The housing links the last two joints of a welding robot arm, and all sizes run from the point where their axes cross. On one side, the bend reducer's turning face is 30 mm out, Ø60 with eight M6 threads on a 42 mm circle, inside a fixed Ø85 nose that ends 34 mm out; on the other, a trunnion enters by a Ø56 spigot with four M4 screws on a 67 mm circle, and clamps a bearing's inner ring (Ø80 to 86) that starts 49 mm out; ahead, the tool reducer's Ø93 flange seats at 78 mm, with a Ø72 spigot 26 mm long and eight M5 on 82 mm. It swings 130° each way in a fork 100 mm wide, bears 178 N m at peak, and keeps two 30 mm mitre gears in fluid grease amid spatter; 200 a year.

Three bores meet in one closed, light body, which suits a cored sand casting in A356, bored from three sides. The barrel is Ø104 and 98 mm wide, so it clears each fork face by 1 mm. Its cored wall is 9 mm.

The bend reducer covers its own side, so its screws must come from inside. A Ø56 bore from the trunnion side passes their heads, which reach 52 mm across, and ends at a 6 mm wall. At peak, each M6 holds 178 / (8 × 0.021) = 1.06 kN by friction. A Ø89 recess lets the housing turn round the fixed nose with 2 mm to spare.

On the trunnion face, a relief 1 mm deep begins at Ø86, so that only the bearing's inner ring is touched. The front bore is Ø72 and 28 mm deep. Two M8 ports, above and below, fill and drain the grease. Two 4 mm reamed holes mark the joints' zero.

The part in CadQuery (millimetres):

```python
"""Wrist housing."""

import math
import cadquery as cq

ZERO_GAUGE = 4
PITCH = {4: 0.7, 5: 0.8}
CLEAR = {6: 6.6}


def polar(r, degrees):
    return r * math.cos(math.radians(degrees)), r * math.sin(math.radians(degrees))


def ring(count, circle, start=None):
    """Spots on a bolt circle; the first lies half a step off the axis unless start is given."""
    return [polar(circle / 2, (180 / count if start is None else start) + 360 * k / count) for k in range(count)]


def turned_x(profile):
    """A solid of revolution about the X axis, from a closed outline of (x, radius)."""
    return cq.Workplane("XY").polyline(profile).close().revolve(360, (0, 0, 0), (1, 0, 0))


def turned_y(profile):
    """A solid of revolution about the Y axis, from a closed outline of (radius, y)."""
    return cq.Workplane("XY").polyline(profile).close().revolve(360, (0, 0, 0), (0, 1, 0))


def drilled(on, spots, d, depth):
    """Cutters for flat-bottomed holes, from just above the plane to depth below it."""
    return cq.Workplane(on).workplane(offset=0.5).pushPoints(spots).circle(d / 2).extrude(-depth - 0.5)


def tapped(on, spots, m, depth):
    """Cutters for blind threads, with the core drilled three pitches deeper."""
    core = drilled(on, spots, m - PITCH[m], depth + 3 * PITCH[m])
    return core.union(drilled(on, spots, m, depth))


# J5: strain wave reducer size 25, high torque, simple unit 110 x 37, 80:1, 82 N m, with input shaft
J5_NOSE, J5_PILOT, J5_FRONT, J5_CIRCLE, J5_M = 85, 60, 30, 42, 6
# J6: strain wave reducer size 20, 50:1, 33 N m, with input shaft
J6_TAIL, J6_CIRCLE, J6_M = 72, 82, 5

FOREARM_SIDE = 60
WRIST_BARREL, WRIST_HALF, WRIST_NOSE, NOSE_OUT, WRIST_ROOM = 104, 49, 96, 78, 56
J5_OUTPUT = FOREARM_SIDE - J5_FRONT
WRIST_J6 = cq.Plane((-WRIST_HALF, 0, 0), (0, 1, 0), (-1, 0, 0))
WRIST_FRONT = cq.Plane((0, -NOSE_OUT, 0), (1, 0, 0), (0, -1, 0))
J5_WALL = 6
J6_ZERO = cq.Location((0, 0, 0), (0, 1, 0), 22.5)  # between two case screws
TRUNNION_SPOTS = ring(4, 67)
TRUNNION_SHOULDER = 86  # only the 6816's inner ring is touched, on both sides
LEAD = 0.5  # chamfer at the mouths of the bores

# Outside: the barrel along X and the nose towards -Y
barrel = turned_x([
    (-WRIST_HALF, 0), (-WRIST_HALF, 45.75), (-44, WRIST_BARREL / 2),
    (WRIST_HALF, WRIST_BARREL / 2), (WRIST_HALF, 0),
])
nose = turned_y([
    (0, 0), (WRIST_NOSE / 2 - 4, 0), (WRIST_NOSE / 2 - 4, 24 - NOSE_OUT),
    (WRIST_NOSE / 2, 18 - NOSE_OUT), (WRIST_NOSE / 2, -NOSE_OUT), (0, -NOSE_OUT),
])
body = barrel.union(nose)

# Room for the mitre gears, and the passage to the nose
body = body.cut(turned_x([(-33, 0), (-33, 36), (-26, 43), (13, 43), (20, 36), (20, 0)]))
body = body.cut(cq.Workplane("XZ").circle(22).extrude(60))

# J5 recess, pilot and output screws
seat = J5_OUTPUT + 3
body = body.cut(cq.Workplane("YZ", origin=(seat, 0, 0)).circle((J5_NOSE + 4) / 2).extrude(WRIST_HALF - seat + 1))
r = J5_PILOT / 2
body = body.cut(turned_x([(J5_OUTPUT, 0), (J5_OUTPUT, r), (seat - LEAD, r), (seat + 1, r + LEAD + 1), (seat + 1, 0)]))

# Trunnion bore
r = WRIST_ROOM / 2
body = body.cut(turned_x([
    (-WRIST_HALF - 1, 0), (-WRIST_HALF - 1, r + LEAD + 1), (-WRIST_HALF + LEAD, r),
    (J5_OUTPUT - J5_WALL, r), (J5_OUTPUT - J5_WALL, 0),
]))
J5_INSIDE = cq.Plane((J5_OUTPUT - J5_WALL, 0, 0), (0, 1, 0), (-1, 0, 0))
body = body.cut(drilled(J5_INSIDE, ring(8, J5_CIRCLE), CLEAR[J5_M], J5_WALL + 1))

# Trunnion screws and bearing relief
body = body.cut(tapped(WRIST_J6, TRUNNION_SPOTS, 4, 10))
body = body.cut(
    cq.Workplane(WRIST_J6).workplane(offset=-1)
    .circle(TRUNNION_SHOULDER / 2 + 10).circle(TRUNNION_SHOULDER / 2).extrude(2)
)

# J6 reducer bore and case screws
r = J6_TAIL / 2
body = body.cut(turned_y([
    (0, 28 - NOSE_OUT), (r, 28 - NOSE_OUT), (r, LEAD - NOSE_OUT),
    (r + LEAD + 1, -NOSE_OUT - 1), (0, -NOSE_OUT - 1),
]))
body = body.cut(tapped(WRIST_FRONT, ring(8, J6_CIRCLE, 0), J6_M, 11))

# Grease ports: fill and drain of the mitre gears' bath
for s in (1, -1):
    port = cq.Plane((-6, 0, s * WRIST_BARREL / 2), (1, 0, 0), (0, 0, s))
    body = body.cut(drilled(port, [(0, 0)], 8, 11))

# Zero holes: an axis is at its zero when the two-pin gauge enters this hole and its mate in the next link
for zero in (
    cq.Plane((26, 0, WRIST_BARREL / 2), (1, 0, 0), (0, 0, 1)),
    cq.Plane(J6_ZERO * cq.Location((0, 8 - NOSE_OUT, WRIST_NOSE / 2))),
):
    body = body.cut(drilled(zero, [(0, 0)], ZERO_GAUGE, 6))

result = body
```
